In a round rice tub, a removable partition holds back rice heaped 84 mm above a flat deck, so that it can't reach the forming unit. It stands upright, its mid-plane 74 mm from the tub's axis. The tub's wall has a radius of 179.0 mm at the deck and 181.2 mm at 84 mm above it. A groove below the deck, 3.2 mm wide, 8 mm deep and about 178 mm long, receives its foot. A 3 mm lid lies at 84 mm, with two slots of 32 × 6.2 mm, 90 mm to either side of the middle.

A reed switch in the wall, 40 to 63 mm above the deck and 163 mm to one side, must sense it by a 12 × 2 mm magnet under an 18 mm cap with a recess 1.05 mm deep. The cook should see the rice, wash the piece daily and be free to fit it either way round. Yearly need: 200.

Heaped rice presses only lightly: at 0.62 kg/l and 84 mm deep it gives about 500 Pa at the foot, some 7 N in all. A clear 3 mm copolyester sheet is enough, and milling its outline needs no tool.

The sides slope with the tub, from 322 mm wide at the deck to 327 mm at the top, and stay 1 mm off the wall at the nearest corner. A tongue 160 mm wide reaches 7.7 mm into the 8 mm groove, so the sheet rests on the deck and not on the groove's floor. Two tabs, 24 mm wide, stand 4 mm up through the lid's slots and steady the top.

Each side has a magnet seat, 12.1 mm across and 1 mm deep, 153.5 mm from the middle and 63 mm above the deck. With one at each edge, a magnet faces the switch whichever way round the fence goes in. The other half of the magnet fills the cap's recess. All corners are rounded to 1.6 mm for washing.

CAD program (CadQuery, mm):

```python
"""Fence, drawn lying flat: X runs across the tub from its middle, Y is the height, with the deck at Y = 270, and Z is the thickness."""

import math
import cadquery as cq

tub_z, rim_z, tub_low_r, tub_top_r = 44, 364, 191, 199.5
tub_wall = 18
ledge_z = 354
magnet_d = 12
fence_magnet = (153.5, 333)
magnet_seat = magnet_d + 0.1
magnet_sink = 1
deck_z = 270
wall_x = -82
wall_t = 16
fence_t = 3
fence_groove = 8
fence_x = wall_x + wall_t / 2


def tub_r(z, inset=0):
    """Radius at height z, inset from the outside of the tub."""
    return tub_low_r + (tub_top_r - tub_low_r) * (z - tub_z) / (rim_z - tub_z) - inset


fence_magnets = [(side * fence_magnet[0], fence_magnet[1]) for side in (-1, 1)]
fence_tabs, fence_tab_w = (-90, 90), 24

half = lambda z: math.sqrt(tub_r(z, tub_wall + 1) ** 2 - (fence_x - fence_t / 2) ** 2)
fence = (
    cq.Workplane("XY")
    .polyline([(half(deck_z), deck_z), (half(ledge_z), ledge_z), (-half(ledge_z), ledge_z), (-half(deck_z), deck_z)])
    .close()
    .extrude(fence_t)
    .moveTo(0, deck_z)
    .rect(160, 2 * fence_groove - 0.6)
    .extrude(fence_t)
    .pushPoints([(y, ledge_z) for y in fence_tabs])
    .rect(fence_tab_w, 8)
    .extrude(fence_t)
    .edges("|Z")
    .fillet(1.6)
    .faces(">Z")
    .workplane(origin=(0, 0, 0))
    .pushPoints(fence_magnets)
    .hole(magnet_seat, magnet_sink)  # one in each edge, so that it goes in either way round
)

result = fence
```
